A saw table is raised by two hydraulic cylinders. Each rod's eye is held by a pin between two upright supports on the tilting frame. Design the support: four per machine, 240 a year.

Origin at the pin's centre.

- Pin: 40 mm in diameter, less 0.05 mm for play. Its head is held by two M8 screws, 29 mm above and below the centre.
- Eye: 28 mm wide, in a 30 mm gap between the supports.
- Frame tube: its flat face is 90 mm away. It is 150 mm tall, from 85 mm below the pin to 65 mm above, with 16 mm corner radii.

Each support takes 38 kN of push towards the tube, 17° to 24° upwards, and 26 kN of pull once the table has passed its balance point. The area is wet.

A flat lug welded edge-on to the tube carries push and pull straight into its wall. I cut it by laser from 20 mm S355, with the pin's hole left at 36 mm. Both holes of a pair are bored to 40 mm in one pass after welding: a cut edge is too rough for a pin, and welding would pull finished holes out of line by more than the pin's 0.05 mm of play. This is done before the tube goes into the frame, where the tubes on either side would block the boring bar.

The welded edge runs from 66 mm below the pin to 48 mm above. That is almost the whole flat of the tube, and it stays off the rounded corners, where a fillet weld would have a gap. The free end is rounded to 40 mm.

The pin presses the hole with 38,000 / (40 x 20) = 48 MPa. In pull, the section through the pin and both screw holes keeps about 950 mm², so 26 kN gives 27 MPa.

Both M8 threads are in every cheek, so one part fits all four places.

The part in CadQuery (millimetres):

```python
"""Head cheek."""

import cadquery as cq

BASE_BEAM = (100, 150, 8)
TIE_Y = 390
RAM_HEAD = (250, 390)
PIN_D = 40
CHEEK_T = 20
PIN_SCREWS = [(0, -29), (0, 29)]

face = TIE_Y - BASE_BEAM[0] / 2 - RAM_HEAD[0]

# A plate round a pin at the origin.
result = (
    cq.Workplane("XY")
    .polyline([(-50, -50), (face, -66), (face, 48), (-50, 48)])
    .close()
    .extrude(CHEEK_T)
    .edges("|Z and <X")
    .fillet(40)
    .faces(">Z")
    .workplane(origin=(0, 0, 0))
    .hole(PIN_D)
    .pushPoints(PIN_SCREWS)
    .hole(8)
)
```
